A chest-worn robotic arm hangs on a curved plate, and this part keeps the plate off the wearer's breastbone. Two are used, one above and one below a level rib; one pattern should fit both places. Four are needed a year.

Datum: the middle of the plate's back.
- The plate's back is hollow, radius 266 mm, and ends 84 mm above and below the datum.
- The rib is 10 mm high and stands 12 mm off the plate. Padding on its crest ends 20 mm off the plate, and the wearer should feel one level face.
- Padding strips along the wings begin 35 mm to each side.
- Above, screw bosses of 11 mm stand 3 mm proud at ±18, +77.5. Below, 9 mm screw heads lie at ±16, −47 and ±16, −74. A driver must reach them with the part in place.
- A hand leaning on the arm presses one part with about 120 N.
- Worn for an hour over clothing.

The part has to spread a push over the breastbone and leave the screws free. I cut it from EVA foam and glue it to the plate.

It is 20 mm thick, level with the foam on the rib. It is 70 mm wide, to meet the wing strips, and 73 mm high, which takes it from the rib's edge at 5 mm to 78 mm, inside the plate's edge. Its faces follow the plate's curve. Widths are taken along the plate's front, radius 270 mm; at the chest the pad narrows to 64 mm and each slot to 14 mm.

Two slots, 15 mm wide and 39 mm long, run in from the outer end, centred 18 mm to each side. They clear both the bosses above and the two rows of screw heads below, so one shape serves both places.

About 3,600 mm² of foam is left against the chest, and 120 N on it gives 33 kPa.

CAD program (CadQuery, mm):

```python
"""Chest pad, drawn as the lower one: z points up, y into the chest.

The origin is the middle of the pad's side on the plate, 41.5 mm below the middle of the plate's back.
Half a turn about y makes it the upper one.
"""

import math
import cadquery as cq

PLATE_R = 270
PLATE_T = 4
PAD_W = 70
PAD_H = 73
PAD_T = 20
PAD_NOTCH_U, PAD_NOTCH_W, PAD_NOTCH_DEEP = 18, 15, 39  # they leave the brackets' screws and bosses free


def sector(inner, outer, u, width):
    """A piece of a ring about the plate's axis, from above; u and width are measured along PLATE_R."""
    def point(radius, along):
        angle = along / PLATE_R
        return radius * math.sin(angle), PLATE_R - PLATE_T - radius * math.cos(angle)

    start, end = u - width / 2, u + width / 2
    return (
        cq.Workplane("XY", origin=(0, 0, -PAD_H / 2))
        .moveTo(*point(inner, start))
        .threePointArc(point(inner, u), point(inner, end))
        .lineTo(*point(outer, end))
        .threePointArc(point(outer, u), point(outer, start))
        .close()
    )


pad = sector(PLATE_R - PLATE_T - PAD_T, PLATE_R - PLATE_T, 0, PAD_W).extrude(PAD_H)
for side in (-1, 1):
    pad = pad.cut(sector(PLATE_R - 2 * PAD_T, PLATE_R, side * PAD_NOTCH_U, PAD_NOTCH_W).extrude(PAD_NOTCH_DEEP))

result = pad
```
